This lever carries a patient's forearm at one end and is balanced by a tension spring at the other. It rocks 35 degrees each way on a 6 mm pin in a fork 14 mm wide, and must stop on the fork floor's two edges, which lie 8 mm behind and 8.8 mm below the pin, and 8 mm in front and 13.5 mm below. Measured from that pin, an upright 6 mm stem turns in the front end at 153 mm, with about 31 N hanging up to 65 mm to its side; the spring hooks on an M4 peg 48 mm behind and 6 mm above, pulls up to 249 N, and runs 3.5 mm to one side of the fork's middle. A lug that turns with the stem passes round the front end, 6.1 mm from the stem's axis, and must stop against the arm's flanks after half a turn. Use is indoors, by hand, at 100 a year.

With the arm fully down, the spring acts on a lever of about 32 mm, so the pivot carries 249 x 0.032 = 8 Nm. The section there is about 18 mm deep and 12 mm thick, less an 8 mm bore, and sees under 20 MPa. The thinner tail sees roughly 40 MPa. Stiffness and room for bushes set the size, not strength.

I mill it from 6061 plate lying on its side, since nearly all its shape is one profile. At 12 mm thick it leaves 2 mm in the fork for the flanges of two polymer bushes. The tip is 14 mm tall, so the stem gets a bush at top and bottom. The tail is thinned to 8 mm on one side, which sets the peg's face where the spring's line needs it. The underside slopes away from the pivot both ways, and these two flats meet the fork's edges as stops.

The model, in CadQuery:

```python
"""Lift arm."""

import cadquery as cq

BUSH = (6, 8, 12, 6, 0.9)  # flanged polymer bush: bore, outside, flange, length, flange thickness
LEAD_IN = 0.3
PEG_FACE = -2
ARM, ARM_T, TIP_Z, TAIL_EYE, TAIL_THIN = 153, 12, (2, 16), (-48, 6), -37
ARM_OUTLINE = [(ARM + ARM_T / 2, TIP_Z[0], 0), (ARM + ARM_T / 2, TIP_Z[1], 0), (142, TIP_Z[1], 6), (136, 14, 6), (81, 11, 4), (76, 14, 3), (-4, 10, 80),
               (-43, 21, 14), (-57, 4, 6), (-46.5, -2, 4.5), (-39, 11, 4), (-1.8, -7.6, 7.5), (130, TIP_Z[0], 0)]


def polygon(corners):
    """A polygon through (x, y, corner radius)."""
    points = [c[:2] for c in corners]
    sketch = cq.Sketch().polygon(points + points[:1])
    for x, y, r in corners:
        if r:
            sketch = sketch.vertices(cq.selectors.NearestToPointSelector((x, y, 0))).fillet(r).reset()
    return sketch


def seat(body, d, plane, at, depth):
    """A bore with a lead-in."""
    return body.copyWorkplane(cq.Workplane(plane, origin=at)).cskHole(d, d + 2 * LEAD_IN, 90, depth)


arm = cq.Workplane("XZ").placeSketch(polygon(ARM_OUTLINE)).extrude(ARM_T / 2, both=True)
arm = arm.edges("|Z and >X").fillet(ARM_T / 2 - 0.01)
arm = arm.cut(
    cq.Workplane("XY").box(TAIL_THIN + 70, PEG_FACE + ARM_T, 50, centered=False).translate((-70, -ARM_T, -20))
)
for plane, side in (("XZ", -1), ("ZX", 1)):
    arm = seat(arm, BUSH[1], plane, (0, side * ARM_T / 2, 0), ARM_T)
arm = arm.copyWorkplane(cq.Workplane("XZ", origin=(TAIL_EYE[0], PEG_FACE, TAIL_EYE[1]))).hole(4, ARM_T)
arm = seat(arm, BUSH[1], "XY", (ARM, 0, TIP_Z[1]), TIP_Z[1])

result = arm
```
